In this fly reel one disc does two jobs: it backs the drag's friction ring, and it is the wheel on which two pawls stop the crank. 300 a year, in salt and grease.

It sits on a sleeve with a square of 11 mm across flats, corners on 14 mm, against a 20 mm flange. On the other face it carries a cork ring, 66 mm inside and 78 mm outside, which a spool presses with 300 N. Two ball plungers with 3 mm bodies stand in it at radius 28, opposite each other.

The pawls are opposite each other too. Their pivots are 47.1 mm from the axis; the tips have 1 mm radius and come to rest with their centres at radius 40.4, 14.5 mm from the pivot. The load is up to 161 N on one tooth, and it should pull the pawl in. The crank may run back 15° at most. The housing leaves a radius of 42.5 mm. Keep it light.

The 300 N on the cork sets the material. Six spokes share it, 50 N each, about 19 mm outside the hub. On a section of 6 × 1.9 mm that is at most 50 × 19/3.61 = 263 MPa. Annealed stainless could yield, but half-hard 301 sheet does not. The outline is laser-cut and the plungers' holes are drilled and reamed.

Thirty-six teeth stop the crank within 10°. An even number lets both opposite pawls drop together. Tips are at radius 41.3 and gullets at 39.3. The steep faces lean 9°, so a loaded tooth draws its pawl in, and the 0.85 mm gullets are tighter than the pawl's tip, which therefore bears on the face.

The rim runs from radius 30.5 outward and supports the whole cork ring. The windows between the spokes save weight and have 4 mm blends. The plungers sit at the outer ends of two spokes, where the blends widen them. The square hole is 0.15 mm loose for glue.

The part in FreeCAD (millimetres):

```python
"""Ratchet plate."""

from math import cos, radians, sin, sqrt

import FreeCAD as App
import Part
from FreeCAD import Vector

TEETH, TIP_R, ROOT_R, GULLET_R = 36, 41.3, 39.3, 0.85
FACE_LEAN, TOOTH_LAND = 9, 1  # degrees; a loaded face draws the pawl in
PLATE_T, SPOKES, SPOKE_W, PLATE_HUB_D, PLATE_RIM_ID, SPOKE_BLEND = 1.9, 6, 6, 34, 61, 4
SQUARE_AF, SQUARE_D, SQUARE_PLAY = 11, 14, 0.15  # the plate's seat on the sleeve
PLUNGER_D = 3
CLICK_R = 28
GULLET = Vector(ROOT_R + GULLET_R, 0, 0)


def polar(radius, angle):
    return Vector(radius * cos(radians(angle)), radius * sin(radians(angle)), 0)


def rotate(point, angle):
    c, s = cos(radians(angle)), sin(radians(angle))
    return Vector(point.x * c - point.y * s, point.x * s + point.y * c, 0)


def meet(a, ra, b, rb):
    """The point ra from a and rb from b, on the left of the way from a to b."""
    span = (b - a).Length
    way = (b - a) * (1 / span)
    along = (ra**2 - rb**2 + span**2) / (2 * span)
    return a + way * along + rotate(way, 90) * sqrt(ra**2 - along**2)


def run_out(start, way, radius):
    """Where a line from start leaves the circle about the reel's axis."""
    return start + way * (sqrt(radius**2 - start.cross(way).Length ** 2) - start.dot(way))


def tooth_points():
    """One tooth, anticlockwise: the gullet's two ends, the top of the steep face, and the end of the land."""
    face_foot = GULLET + polar(GULLET_R, 90 + FACE_LEAN)
    face_top = run_out(face_foot, polar(1, FACE_LEAN), TIP_R)
    land_end = rotate(face_top, TOOTH_LAND)
    before = rotate(land_end, -360 / TEETH)
    slope_end = meet(before, sqrt((GULLET - before).Length ** 2 - GULLET_R**2), GULLET, GULLET_R)
    return slope_end, face_foot, face_top, land_end


slope_end, face_foot, face_top, land_end = tooth_points()

# Teeth: the steep faces meet the pawls when line runs out
outline = []
for turn in range(0, 360, 360 // TEETH):
    a, root, b, c, d = (
        rotate(point, turn) for point in (slope_end, Vector(ROOT_R, 0, 0), face_foot, face_top, land_end)
    )
    following = rotate(slope_end, turn + 360 / TEETH)
    outline += [
        Part.Arc(a, root, b).toShape(),
        Part.LineSegment(b, c).toShape(),
        Part.LineSegment(c, d).toShape(),
        Part.LineSegment(d, following).toShape(),
    ]
plate = Part.Face(Part.Wire(outline)).extrude(Vector(0, 0, PLATE_T))

windows = Part.makeCylinder(PLATE_RIM_ID / 2, PLATE_T).cut(Part.makeCylinder(PLATE_HUB_D / 2, PLATE_T))
spoke = Part.makeBox(PLATE_RIM_ID, SPOKE_W, PLATE_T, Vector(0, -SPOKE_W / 2, 0))
for i in range(SPOKES):
    windows = windows.cut(spoke.rotated(Vector(0, 0, 0), Vector(0, 0, 1), i * 360 / SPOKES))
for window in windows.Solids:
    corners = [edge for edge in window.Edges if edge.BoundBox.ZLength > PLATE_T / 2]
    plate = plate.cut(window.makeFillet(SPOKE_BLEND, corners))

side = SQUARE_AF + SQUARE_PLAY
square = Part.makeBox(side, side, PLATE_T, Vector(-side / 2, -side / 2, 0)).common(
    Part.makeCylinder((SQUARE_D + SQUARE_PLAY) / 2, PLATE_T)
)
plate = plate.cut(square)

for x in (CLICK_R, -CLICK_R):
    plate = plate.cut(Part.makeCylinder(PLUNGER_D / 2, PLATE_T, Vector(x, 0, 0)))

result = plate
Part.show(result)
```
